In the robot's wrist, an aluminium tongue swings in a fork on a 30 mm shaft. On each side a spacer sits on the shaft between tongue and bearing, and a lip seal runs on it. Two per robot, 600 a year.

Measured outward from the tongue's face:
- tongue: 0, with a 32 mm bore chamfered 0.5 mm
- seal, 40 x 55 x 7: from 4 to 11, already in the fork when the spacer goes in from outside
- inner ring of the 32006 bearing: from 12

The bearing's seat on the shaft is ground to 30.014 mm. An end screw clamps ring, spacer and tongue with about 8 kN. The joint swings through 90° all day, greased inside and hosed outside.

The neighbours set the length, 12 mm, and the 40 mm running diameter. The rest follows from assembly and clamping.

The spacer enters the seal from outside, so its leading end is a cone, 36.8 mm at the nose and widening over 3.5 mm. That is about 25°, gentle enough to spread the lip without turning it over. The full diameter is reached before the seal begins at 4 mm.

The nose face also presses on the tongue. Outside the chamfered bore it has π x (18.4² − 16.5²) = 208 mm², so 8 kN gives 38 MPa, which cast aluminium bears.

The bore is 30.1 mm and slides over the bearing's seat without a press. A lip seal's track needs at least 45 HRC, and 42CrMo4 bar bought quenched and tempered has only about 30, so the lip would wear a groove in it. The spacer is therefore turned from bar, hardened in oil and tempered at about 200 °C to 50 to 55 HRC, and only then is its outside ground as the seal's track.

The part in CadQuery (millimetres):

```python
"""Wrist spacer."""

import cadquery as cq

WRIST_TRACK = 20
WRIST_SPACER = [(15.05, 0), (WRIST_TRACK - 1.6, 0), (WRIST_TRACK, 3.5), (WRIST_TRACK, 12), (15.05, 12)]

spacer = (
    cq.Workplane("XZ")
    .polyline(WRIST_SPACER)
    .close()
    .revolve(360, (0, 0, 0), (0, 1, 0))
    .faces(">Z")
    .edges()
    .chamfer(0.5)
    .faces("<Z")
    .edges(cq.selectors.RadiusNthSelector(0))
    .chamfer(0.5)
)

result = spacer
```
